A finger-pressed button latches a ring inside the guide of a punch tool. It slides radially in a 14 mm cup in the ring, whose floor is at radius 45.4 mm. The guide around it has a 104 mm bore, a 109.96 mm outside and a 12.5 mm hole in line with the cup, dished to 18 mm across at the outside for the finger. At rest the button must stand in that hole; pressed, it must leave the bore free so that the ring can slide out. A spring 8.5 mm across, about 7 mm long when fitted, pushes it outward with 11 to 20 N. The 6 kN stripping force between ring and guide must not pass through it, and the guide's outside slides in a turret bore. The need is 2,000 a year, two in each tool.

Turned from 42CrMo4 bar, the button is a stepped plug with a blind bore for the spring, 9 mm across and 5 mm deep.

Its collar, 13.96 mm across, slides in the cup and is 4.1 mm high. That height brings its edge against the guide's bore when the button's foot is 2 mm off the cup's floor, which sets the rest position. The nose then stands 1.3 mm into the wall, and its domed tip stays 1.3 mm below the guide's outside. Pressed 2 mm to the floor, the tip comes to radius 51.7 mm, inside the 52 mm bore, and the ring is free.

The nose is 12.1 mm across in the 12.5 mm hole. With 0.2 mm of room all round, the ring can sit on its own shoulder and the stripping force passes the button by. The 0.4 mm dome gives the finger a smooth face.

CAD program (build123d, mm):

```python
"""Release button. z points outward from its foot, which at rest is 47.4 mm from the guide's axis."""

from math import sqrt
from build123d import *

FIT = 0.04
NEST_D = 104
CUP_D, CUP_FLOOR, BUTTON_TRAVEL = 14, 45.4, 2
BUTTON_NOSE, BUTTON_H, BUTTON_DOME, BUTTON_BORE, BUTTON_BORE_H = 12.1, 5.9, 0.4, 9, 5
BUTTON_R, BUTTON_COLLAR_D = CUP_FLOOR + BUTTON_TRAVEL, CUP_D - FIT
BUTTON_COLLAR_H = sqrt(NEST_D**2 - BUTTON_COLLAR_D**2) / 2 - BUTTON_R
UP = (Align.CENTER, Align.CENTER, Align.MIN)
CUT = Mode.SUBTRACT


def disc(d, low, high, mode=Mode.ADD):
    with Locations((0, 0, low)):
        Cylinder(d / 2, high - low, align=UP, mode=mode)


nose = BUTTON_NOSE / 2
with BuildPart() as button:
    with BuildSketch(Plane.XZ):
        with BuildLine():
            Polyline((0, BUTTON_H + BUTTON_DOME), (0, 0), (nose, 0), (nose, BUTTON_H))
            TangentArc((0, BUTTON_H + BUTTON_DOME), (nose, BUTTON_H), tangent=(1, 0))
        make_face()
    revolve(axis=Axis.Z)
    disc(BUTTON_COLLAR_D, 0, BUTTON_COLLAR_H)
    disc(BUTTON_BORE, 0, BUTTON_BORE_H, CUT)

result = button.part
```
